Each of a motor's two cable plugs has a screwed gland. This part grips the cable's sheath in it and presses on the rubber seal. Distances are along the cable, from the seal's outer face outward.

- Cable: round, 6.4 mm, soft sheath. It is pushed through by hand before the nut is tightened.
- Seal: rubber ring, 8.2 mm outside. It must be pressed evenly.
- Plug spout: 8.2 mm bore, ending at 0.8 mm.
- Nut: with the gland tight, its inner cone narrows to 7.0 mm diameter at 3.9 mm; its radius falls 1 mm in 3 mm of length.
- Pull on the cable: 50 N, without slipping.
- About 90 °C beside the motor.
- 100,000 a year.

The grip has to open for the cable and then close on it, so I use bending claws on a ring. The plastic is PA6 without glass, since glass fibre would make the claws brittle. It is moulded, with a core for the bore.

The ring is 8.1 mm outside and 0.9 mm long. It sits in the spout's 8.2 mm bore and pushes on the seal all round. From there six slits, 0.8 mm wide, divide the remaining 3 mm into claws.

The bore is 6.6 to 6.7 mm at first, free of the cable. Near the tips it narrows to 5.7 mm, so each claw bites 0.35 mm into the sheath. When the cable goes in, the claws must spread by that amount.

The cable comes in at the tips. If the bore ended there in a square edge, the sheath would butt against it by 0.35 mm all round, and the claws wouldn't spread. So the bore reaches 5.7 mm at 3.4 mm, and from 3.5 mm it opens at 45° to 6.5 mm at the tips, 0.1 mm wider than the cable. That leaves the tips 0.25 mm thick. The mould half that forms the slits forms this lead-in too.

Over the last 1.5 mm the outside tapers from 8.0 to 7.0 mm, at the nut's own slope. Tightening closes the claws and drives the ring against the seal. A 50 N pull, about 8 N a claw, draws them further into the cone and tightens the grip.

The model, in CadQuery:

```python
"""Gland collet. Six claws bite the sheath; a pull on the cable draws them further into the nut's cone."""

import cadquery as cq

CABLE_D = 6.4
SPOUT_BORE = 8.2
COLLET_L, COLLET_RING, COLLET_CONE, COLLET_BITE, CLAWS, CLAW_SLIT = 3.9, 0.9, (1.5, 0.5), 0.35, 6, 0.8
NUT_HOLE = 7
MOULD_DRAFT = 1


def turned(points):
    """A body of revolution about Z, from its (radius, z) corners."""
    return cq.Workplane("XZ").polyline(points).close().revolve(360, (0, 0), (0, 1))


def collet_bore():
    """The collet's inside, which narrows to the claws' teeth, then opens at the tips to lead the cable in."""
    free, bite = CABLE_D / 2 + 0.1, CABLE_D / 2 - COLLET_BITE
    lead_in = COLLET_BITE + 0.05  # at 45 degrees, to just wider than the cable
    return turned([(0, 0), (free + 0.05, 0), (free, COLLET_L / 2), (bite, COLLET_L - lead_in - 0.1), (bite, COLLET_L - lead_in), (bite + lead_in, COLLET_L), (0, COLLET_L)])


run, fall = COLLET_CONE
slits = (
    cq.Workplane("XY")
    .workplane(offset=COLLET_RING)
    .polarArray(SPOUT_BORE / 2, 0, 360, CLAWS)
    .rect(SPOUT_BORE / 2, CLAW_SLIT)
    .extrude(COLLET_L, taper=-MOULD_DRAFT)
)
collet = (
    turned([(0, 0), (SPOUT_BORE / 2 - 0.05, 0), (NUT_HOLE / 2 + fall, COLLET_L - run), (NUT_HOLE / 2, COLLET_L), (0, COLLET_L)])
    .cut(collet_bore())
    .cut(slits)
)

result = collet
```
